The case holds the optics and electronics of a plug-in measuring unit, and screens its receiver from the host's fans and converters. It slides into a channel 84.6 mm wide, 204 mm long and 24.6 mm high under the host's ribs, lid included. From the middle of its front end, at the underside: a board of 178.5 x 64 mm lies at z = 4.8, screwed down at (23.5, -6), (55.5, 10) and (187.5, ±26), and together with a fibre tray at (85.5, ±17) and (154.5, ±17). An optical adapter with a 22 mm flange passes the front at z = 17.5; a 38.2 x 8.6 mm plug passes the rear at z = 10.7. M3 screws hold a front plate at y = ±28, z = 9.5, and a lid at x = 25.5 and 189.5, y = ±38. It must survive 0.75 m drops. Yearly need: 3,000.

Fourteen screws in three different planes decide the process. A folded box would need a nut or standoff for each, while a die casting brings its own bosses. So it is A380 aluminium, which also screens the receiver, with slides for the two ends; the threads are drilled and tapped afterwards.

The outside is 200 x 84 x 23 mm. That leaves 0.3 mm a side in the channel and 1.6 mm above for the lid. Walls are 2 mm at the rim, with 2° of draft inside.

Eight low bosses lift the board to z = 4.8, and their holes go right through, which gives a short M3 screw its full depth. Lid and front-plate threads are 6 mm deep in taller columns that grow out of the walls. The front window is 26 mm wide and open at the top, so the adapter's flange fits in. The rear one, 39.4 x 10 mm, leaves 0.6 mm beside the plug.

The part in FreeCAD (millimetres):

```python
"""Module case, in the host's coordinates: the middle of its front end, at the underside, lies at (-129.5, 0, 48.5)."""

import math

import FreeCAD as App
import Part
from FreeCAD import Vector

DRAFT = 1
SIDES = (1, -1)
BOARD_T = 1.6
SHEET = 1.2
BAY_Z = 47.3
MOUTH_X = -129.5
LOCK_Z = 66
MODULE_Z = BAY_Z + SHEET
CASE = (200, 84, 23)
CASE_WALL = 2
CASE_X, CASE_TOP, CARD_Z = MOUTH_X + CASE[0] / 2, MODULE_Z + CASE[2], BAY_Z + 6
LID_SCREWS = [(x, 38 * s) for x in (-104, 60) for s in SIDES]
FACE_SCREWS = [(28 * s, 58) for s in SIDES]
TAP_DEPTH, DRILL_DEPTH = 6, 7.5
CARD_TOP = CARD_Z + BOARD_T
OTDR_SCREWS = [(-106, -6), (-74, 10), (58, 26), (58, -26)]
FIBRE_Z = 66
TRAY_SCREWS = [(x, 17 * s) for x in (-44, 25) for s in SIDES]


def rounded_rect(x, y, z, length, width, r):
    a, b = length / 2 - r, width / 2 - r
    corners = [(a, b), (-a, b), (-a, -b), (a, -b)]
    arcs = [
        Part.makeCircle(r, Vector(x + u, y + v, z), Vector(0, 0, 1), 90 * i, 90 * i + 90)
        for i, (u, v) in enumerate(corners)
    ]
    edges = []
    for i, arc in enumerate(arcs):
        edges.append(Part.makeLine(arcs[i - 1].Vertexes[-1].Point, arc.Vertexes[0].Point))
        edges.append(arc)
    return Part.Wire(edges)


def pad(z, spots, size, depth, r, draft=DRAFT):
    """Rounded rectangles extruded from a level with draft."""
    inset = abs(depth) * math.tan(math.radians(draft))
    length, width = size
    solids = []
    for x, y in spots:
        start = rounded_rect(x, y, z, length, width, r)
        end = rounded_rect(x, y, z + depth, length - 2 * inset, width - 2 * inset, r - inset)
        solids.append(Part.makeLoft([start, end], True, True))
    return solids


def fillet_bottom(solid, r):
    bottom = min(solid.Faces, key=lambda f: f.CenterOfMass.z)
    return solid.makeFillet(r, bottom.Edges)


def window(x, z, depth, width, height, r):
    box = Part.makeBox(depth, width, height, Vector(x, -width / 2, z - height / 2))
    edges = [e for e in box.Edges if abs(e.tangentAt(e.FirstParameter).x) > 0.9]
    return box.makeFillet(r, edges)


def tapped_hole(point, direction):
    drill = Part.makeCylinder(2.5 / 2, DRILL_DEPTH, point, direction)
    return drill.fuse(Part.makeCylinder(3 / 2, TAP_DEPTH, point, direction))


def case_room():
    size = (CASE[0] - 2 * CASE_WALL, CASE[1] - 2 * CASE_WALL)
    room = pad(CASE_TOP, [(CASE_X, 0)], size, CASE_WALL - CASE[2], 3, 2)[0]
    return fillet_bottom(room, 1.5)


def case_casting():
    floor = MODULE_Z + CASE_WALL
    case = pad(CASE_TOP, [(CASE_X - 3, 0)], (CASE[0] + 6, CASE[1]), -CASE[2], 4)[0]
    case = fillet_bottom(case, 2)
    mouth = Part.makeBox(10, 100, 40, Vector(MOUTH_X - 10, -50, LOCK_Z - 20))
    case = case.cut(mouth).cut(case_room())

    lid_posts = [(x, y - 0.4 if y > 0 else y + 0.4) for x, y in LID_SCREWS]
    posts = pad(floor - 1, lid_posts, (8, 7), CASE_TOP - floor + 1, 2.5, 1.5)
    face_posts = [(MOUTH_X + 5.5, y) for y, _ in FACE_SCREWS]
    posts += pad(floor - 1, face_posts, (10, 7.2), FACE_SCREWS[0][1] + 4 - floor, 1.5, 2)
    height = CARD_Z - floor
    top_r = 3.5 - height * math.tan(math.radians(5))
    posts += [Part.makeCone(3.5, top_r, height, Vector(x, y, floor)) for x, y in OTDR_SCREWS + TRAY_SCREWS]
    case = case.fuse(posts)

    # Windows for the adapter and the plug
    adapter = window(MOUTH_X, FIBRE_Z + 2, 3, 26, 16, 1.5)
    plug = window(MOUTH_X + CASE[0] - 3, CARD_TOP + 4.3, 3, 39.4, 10, 1)
    return case.cut(adapter).cut(plug).removeSplitter()


# M3 tapped holes
holes = [tapped_hole(Vector(x, y, CASE_TOP), Vector(0, 0, -1)) for x, y in LID_SCREWS]
holes += [tapped_hole(Vector(MOUTH_X, y, z), Vector(1, 0, 0)) for y, z in FACE_SCREWS]
holes += [
    Part.makeCylinder(3 / 2, 10, Vector(x, y, CARD_Z), Vector(0, 0, -1))
    for x, y in OTDR_SCREWS + TRAY_SCREWS
]

result = case_casting().cut(holes).removeSplitter()
Part.show(result)
```
